The camera of our toy drone needs a light-coloured ring round its dark face. The ring frames the face, hides the glue and protects the edge of the film from fingernails.

Measure from the floor of the housing's recess, on the lens axis. The housing is ABS. The recess is 16.4 mm across and 1.0 mm deep, with a glue groove in its floor, 0.13 mm deep and from 12.4 to 15.6 mm across. The lens barrel is 7.3 mm across and its glass ends 1.5 mm above the floor. The glass is 4.4 mm across, and its edge lies 0.9 mm above the floor. It sees 120°, and nothing may stand in that view. The face is a disc of black film, 15 mm across and 0.5 mm thick, with a 7.5 mm hole.

Loads are only fingers and the odd knock. We need 100,000 a year, with no gate mark in sight.

The view sets the height. The ring ends level with the top of the glass at 1.5 mm. A ray that leaves the edge of the glass at 60° to the axis is 2.2 + 0.6 × tan 60° = 3.2 mm from the axis at that height. The holes in ring and film have a radius of 3.75 mm, so neither enters the view.

That leaves a floor 1.0 mm thick with a recess 0.5 mm deep, in which the film lies flush. The recess is 15.1 mm across at its floor and 15.2 at its mouth, which centres the disc and lets the piece leave the mould. The rim round it is 0.5 mm thick, with a 0.2 mm radius on its outer edge.

The rim's inner edge stays sharp. The same radius there would widen the gap round the film from 0.1 to about 0.3 mm at the top and bare the upper 0.2 mm of the film's edge, where a fingernail can catch.

The outside is 16.2 mm, 0.1 mm clear of the housing all round, and the hole is 7.5 mm like the film's. The ring stands 0.5 mm proud of the housing and covers the glue.

I mould it in ABS, which glues well to a housing. A pin gate feeds the back 7 mm from the axis, where the glue groove takes up its mark. The mark may stand 0.1 mm high at most, or the ring won't sit flat.

The part in OpenSCAD (millimetres):

```openscad
// Bezel.

$fn = 96;

BEZEL_D = 16.2;
BEZEL_SEAT = 8.7;
BEZEL_TOP = 10.2;
FACE_D = 15;
FACE_HOLE = 7.5;
FACE_Z = 9.7;
FILLET_R = 0.2;

high = BEZEL_TOP - BEZEL_SEAT;
floor_z = FACE_Z - BEZEL_SEAT;

// the inner edge stays sharp, to cover the film's
rim_fillet = [
    for (i = [0 : 12])
        [BEZEL_D / 2 - FILLET_R + FILLET_R * cos(i * 7.5),
         high - FILLET_R + FILLET_R * sin(i * 7.5)]
];

rotate_extrude()
    polygon(concat(
        [[FACE_HOLE / 2, 0], [BEZEL_D / 2, 0]],
        rim_fillet,
        [[FACE_D / 2 + 0.1, high],
         [FACE_D / 2 + 0.05, floor_z],
         [FACE_HOLE / 2, floor_z]]
    ));
```
